This fork slides a gear cluster in a lathe's headstock, 30 mm each way. Datum: the axis of its fixed 16 mm rail, at mid-travel.

- Cluster: axis 327.3 mm behind the rail and 98.7 below; its groove is 24 wide on a 58 neck, and turns.
- Spindle, 125 across: 150 behind, 130 below. Pass above it.
- Crank pin, 10 mm: 175 towards the chuck, 150 to 160 below. The crank's face is 25 in front of the rail, and the pin reaches 10 further back. It pushes with 320 N at mid-travel, where the gears meet.
- Rail: three vee grooves for an M8 ball plunger; clips 80 mm either side end the travel.
- Interlock: another fork's arm crosses 32 behind the rail, level with it. Its near face stands 152, 197 or 242 mm towards the chuck. Only at 242 may our fork reach its chuck-side position. A 60 N ball plunger in a vee groove is all that holds the other fork.

Oil splash; 120 a year.

I cast arm, jaw, sleeve and interlock as one piece in GJL-300, which also runs well in a turning groove. The mould parts at the jaw's middle plane.

The jaw is a half ring, so it drops onto the cluster from the side. It is 23.6 mm thick, with 0.2 free on each side, and clears the neck by 2.

The sleeve is 100 long. Between clips 160 apart that leaves the 60 of travel. If the gears clash, jaw and pin push about 330 apart, and each sleeve end bears 320 x 330/100 = 1.1 kN.

The arm bends over the spindle and clears it by about 41.

A horn 180 long makes the interlock. In the chuck-side position its tip would stand at 210, so it strikes an arm at 152 or 197 and misses one at 242. It tapers from 21 to 14 mm, which lets it leave the mould.

The horn alone doesn't block. The other fork's plunger lets go at about 50 N along the rail, so our 320 N push that arm on to 210, where its gears mesh over only 10 of their 42 mm and can break under load. It fails the other way too. With our fork chuck-side, an arm going back from 242 to 197 pushes the horn 13 mm before it, past our own plunger. Our gears then mesh over only 15 of their 28 mm, and stay so when that arm returns to 242.

So the interlock needs both levers locked, and I ask the designers of the levers and the headstock for a sprung pull-out pin in each lever's hub. It drops into one of three blind holes in the headstock, 35.2 degrees apart for our lever and 34.2 for the other fork's. The model still lacks both pins and their holes, and they must be in it before this fork is made. The horn then meets an arm that can't give way. Our push puts 320 N x 80 mm = 26 N m on the other fork's lever through its crank, so an 8 mm pin set 18 from the lever's axis carries 1.4 kN, or 28 MPa in shear. In return, 200 N on that lever's 142 mm handle pushes our fork with 200 x 142/80 = 355 N. That puts at most 355 N x 52 mm = 18 N m on our lever through its crank, so the same pin serves there.

Two things are left to the operator. An arm locked at 152 also keeps our fork from mid-travel, so the other lever has to move first. Against an arm locked at 197, our fork stops 17 mm past mid-travel, with its gears meshed over 15 of their 28 mm and its own pin still out. The spindle may therefore be started only with both pins home.

The pin's slot is 10.1 wide, in a paddle that clears the crank by 1.

CAD program (build123d, mm):

```python
"""First fork."""

from math import asin, atan2, copysign, cos, degrees, dist, radians, sin, tan
from typing import NamedTuple
from build123d import *

E_CLIP = (12, 23, 1.3)  # DIN 6799: groove, outside, thickness
DRAFT = 1
ADD, CUT, KEEP = Mode.ADD, Mode.SUBTRACT, Mode.INTERSECT
CENTRE = [(0, 0)]
WAYS = {"X": (1, 0, 0), "Y": (0, 1, 0), "Z": (0, 0, 1)}


def plane_at(axis, at):
    return {"X": Plane.YZ.offset(at), "Y": Plane.XZ.offset(-at), "Z": Plane.XY.offset(at)}[axis]


def polar(radius, angle, centre=(0, 0)):
    return centre[0] + radius * cos(radians(angle)), centre[1] + radius * sin(radians(angle))


def heading(a, b):
    return degrees(atan2(b[1] - a[1], b[0] - a[0]))


def outline(points):
    if sum(a[0] * b[1] - a[1] * b[0] for a, b in zip(points, [*points[1:], points[0]])) < 0:
        points = points[::-1]
    with BuildSketch(mode=Mode.PRIVATE) as sketch:
        Polygon(*[p[:2] for p in points], align=None)
        for radius in sorted({p[2] for p in points if len(p) > 2 and p[2]}):
            fillet([v for v in sketch.vertices() if any(p[2:] == (radius,) and dist(p[:2], (v.X, v.Y)) < 1e-4 for p in points)], radius)
    return sketch.sketch


def pad(sketch, axis, a, b, mode=ADD):
    extrude(plane_at(axis, min(a, b)) * sketch, abs(b - a), dir=WAYS[axis], mode=mode)


def prism(axis, a, b, points, mode=ADD):
    pad(outline(points), axis, a, b, mode)


def drafted(sketch, axis, a, b, mode=ADD):
    """A cast shape that narrows from its parting at a toward b."""
    extrude(plane_at(axis, a) * sketch, (a - b if axis == "Y" else b - a), taper=DRAFT, mode=mode)


def bosses(axis, a, b, d, places=CENTRE, mode=ADD):
    pad(discs(d, places), axis, a, b, mode)


def holes(axis, a, b, d, places=CENTRE):
    bosses(axis, a, b, d, places, CUT)


def slot(width, points):
    with BuildSketch(mode=Mode.PRIVATE) as sketch:
        for p, q in zip(points, points[1:]):
            with Locations(((p[0] + q[0]) / 2, (p[1] + q[1]) / 2)):
                SlotCenterToCenter(dist(p, q), width, rotation=heading(p, q))
    return sketch.sketch


def link(axis, a, b, width, points, mode=ADD):
    """A bar or slot with round ends along a row of points."""
    pad(slot(width, points), axis, a, b, mode)


def discs(d, places=CENTRE):
    with BuildSketch(mode=Mode.PRIVATE) as sketch:
        with Locations(*places):
            Circle(d / 2)
    return sketch.sketch


def turned(profile, mode=ADD, at=Location()):
    """A profile of (radius, z), revolved about Z."""
    revolve(at * (Plane.XZ * outline(profile)), Axis.Z.located(at), mode=mode)


def along_x(x, place=(0, 0), spin=0):
    """Puts a piece's Z along +x; spin turns its X from +y toward +z."""
    return Pos(x, *place) * Plane.YZ.location * Rot(0, 0, spin)


BACK_ANGLE = 10
BACK_AXIS = polar(180, BACK_ANGLE)
HORN_AT, HORN_LENGTH = (32, -1.5), 180  # with both levers pinned, the first fork's horn bars the first reduction without the second, so the back shaft never takes the slow spindle's torque


class Shifter(NamedTuple):
    """A lever, its crank, and the fork that slides a gear cluster; x sizes hold in the middle of the travel."""

    lever: tuple  # x, z
    face: float  # y of the boss under the hub
    handle: float  # angle of the handle
    crank: float  # radius; negative if it hangs down
    throw: float
    chosen: int  # -1, 0 or 1
    rail: tuple
    shaft: tuple
    jaw_x: float
    groove: tuple  # width, neck and jaw diameter
    sleeve: tuple
    knee: tuple = ()
    bar: int = 16  # the rail's diameter
    horn: int = 0  # length of the horn that baulks the next fork
    arm: int = 24  # width of the fork's arm

    @property
    def swing(self):
        return degrees(asin(self.throw / self.crank))

    @property
    def crank_angle(self):
        return copysign(90, self.crank) - self.chosen * self.swing

    @property
    def crank_y(self):
        return self.rail[0] - 25

    @property
    def pin(self):
        return polar(abs(self.crank), self.crank_angle, self.lever)

    @property
    def x(self):
        return self.jaw_x + self.chosen * self.throw

    @property
    def clips(self):
        return self.jaw_x - self.throw + self.sleeve[0] - E_CLIP[2], self.jaw_x + self.throw + self.sleeve[1]

    @property
    def pins(self):
        return self.jaw_x - self.throw + self.sleeve[0] - 3, self.jaw_x + self.throw + self.sleeve[1] + 3


FIRST = Shifter((450, -72), -364, 89, 52, 30, -1, (-150, 130), BACK_AXIS, 275, (24, 58, 90), (-50, 50), ((20, 122),), horn=HORN_LENGTH)
PADDLE = (-24, -12)


def fork_slot(s):
    """The ends of the slot in which the crank pin runs."""
    return [(s.lever[0] - s.jaw_x, s.lever[1] - s.rail[1] + s.crank * f) for f in (0.8, 1.02)]


def fork_casting(s, stock=0):
    """Paddle for the crank pin, sleeve on the rail, and an arm with the jaw for the cluster's groove; the mould parts at x = 0."""
    (x, z0), (_, z1) = fork_slot(s)
    tip, near, far = abs(x) + 13, min(abs(z0), abs(z1)) - 13, max(abs(z0), abs(z1)) + 13
    right, up, lean = copysign(1, x), copysign(1, z0), round(tip * tan(radians(DRAFT)) + 0.5)
    web = [(-12, -12, 6), (0, -13), (12, -12, 6), (11, near - lean, 3), (tip, near, 3), (tip, far, 8), (0, far + lean), (-12, far + lean - 1, 6)]
    face, slope = PADDLE[0] - min(stock, 6 - lean), lean * bool(stock)
    prism("Y", face - slope, 0, [(right * p[0], up * p[1], *p[2:]) for p in web])
    prism("Z", -300, 300, [(right * u, y) for u, y in ((0, face - slope), (-13, face - max(slope - 0.5, 0)), (-13, PADDLE[1] + lean - 1), (0, PADDLE[1] + lean), (tip + 1, PADDLE[1]), (tip + 1, face))], KEEP)
    width, neck, across = s.groove
    arm = [(s.arm / 2 - 22, 0), *[(y - s.rail[0], z - s.rail[1]) for y, z in (*s.knee, s.shaft)]]
    reach, half = heading(arm[-2], arm[-1]), width / 2 - 0.2
    arm[-1], centre = polar(-(neck + s.arm) / 2 - 4, reach, arm[-1]), arm[-1]
    with BuildSketch(mode=Mode.PRIVATE) as jaw:
        with Locations(Pos(*centre) * Rot(0, 0, reach)):
            Circle(across / 2)
            Circle(neck / 2 + 2, mode=CUT)
            Rectangle(across, across, align=(Align.MIN, Align.CENTER), mode=CUT)
    for side in (-1, 1):
        drafted(jaw.sketch, "X", 0, side * (half + stock))
        for a, b in zip(arm, arm[1:]):
            drafted(slot(s.arm, [a, b]), "X", 0, side * min(half - 2, s.arm / 3))
    turned([(0, s.sleeve[0]), (s.bar / 2 + 6, s.sleeve[0]), (s.bar / 2 + 8, 0), (s.bar / 2 + 6, s.sleeve[1]), (0, s.sleeve[1])], at=along_x(0))
    if s.horn:
        turned([(0, 0), (10.5, 0), (7, s.horn), (0, s.horn)], at=along_x(0, HORN_AT))


def fork(s):
    fork_casting(s)
    link("Y", PADDLE[0], 0, 10.1, fork_slot(s), CUT)
    holes("X", *s.sleeve, s.bar)
    holes("Y", PADDLE[0], 0, 8)


with BuildPart() as p:
    fork(FIRST)

result = p.part
```
